Design the hand lever of a small clamping screw on a machine frame.

- It hinges on a 4.94 mm pin across the screw's head. The head is 21 mm in diameter, with a slot 6.6 mm wide whose floor lies 11 mm below the pin.
- The screw's axis runs parallel to the frame, 23 mm from it, so the lever can't go all the way round. The operator must be able to flip it over to the other side and turn on.
- 100 N from one hand should give 6 N·m at the screw.
- Handles sweep past: nothing may reach more than 75 mm from the pin.
- The lever hangs by its own weight when let go.
- Oil and scale dust; bare fingers.
- 500 a year.

Six newton metres from 100 N need a hand 60 mm from the axis. I let the lever reach 68 mm, so the fingers have some length beyond that and the handles still pass.

It is a flat blank of 6 mm S235, laser-cut, with 0.6 mm of room in the slot. The hand bends it across its thickness. Where it leaves the head, 100 N at the tip gives about 5.75 N·m over 86 mm³, or 67 MPa, so mild steel is enough.

The heel ends 5 mm behind the hole, and the lower edge is 8.5 mm from it. The corner between them swings at no more than 9.9 mm, inside the slot's 11 mm, so the lever can flip right over. It tapers a little, from 15 mm at the heel to 13 mm at the tip. The four corners of the outline are rounded to 1.5 mm for the fingers. The edges round both faces are broken by 0.5 mm all round: sharp, as the laser leaves them, they could cut a bare finger that pulls with 100 N. The 5.2 mm hole is drilled, which makes a smoother hinge than a laser-cut edge.

The part in CadQuery (millimetres):

```python
"""Lock lever."""

import cadquery as cq

LEVER_T, LEVER_REACH, LEVER_HEEL, LEVER_TIP_W, LEVER_CORNER = 6, 68, 5, 13, 1.5
LEVER_ABOVE, LEVER_BELOW, LEVER_HOLE = 6.5, 8.5, 5.2  # edges from the pin
EDGE = 0.5  # chamfer round both faces, for bare fingers

lever = (
    cq.Workplane("XY")
    .polyline([
        (LEVER_HEEL, -LEVER_BELOW),
        (LEVER_HEEL, LEVER_ABOVE),
        (-LEVER_REACH, LEVER_TIP_W - LEVER_BELOW),
        (-LEVER_REACH, -LEVER_BELOW),
    ])
    .close()
    .extrude(LEVER_T)
    .edges("|Z")
    .fillet(LEVER_CORNER)
    .faces("|Z")
    .edges()
    .chamfer(EDGE)
    .faces(">Z")
    .workplane(origin=(0, 0, 0))
    .hole(LEVER_HOLE)
)

result = lever
```
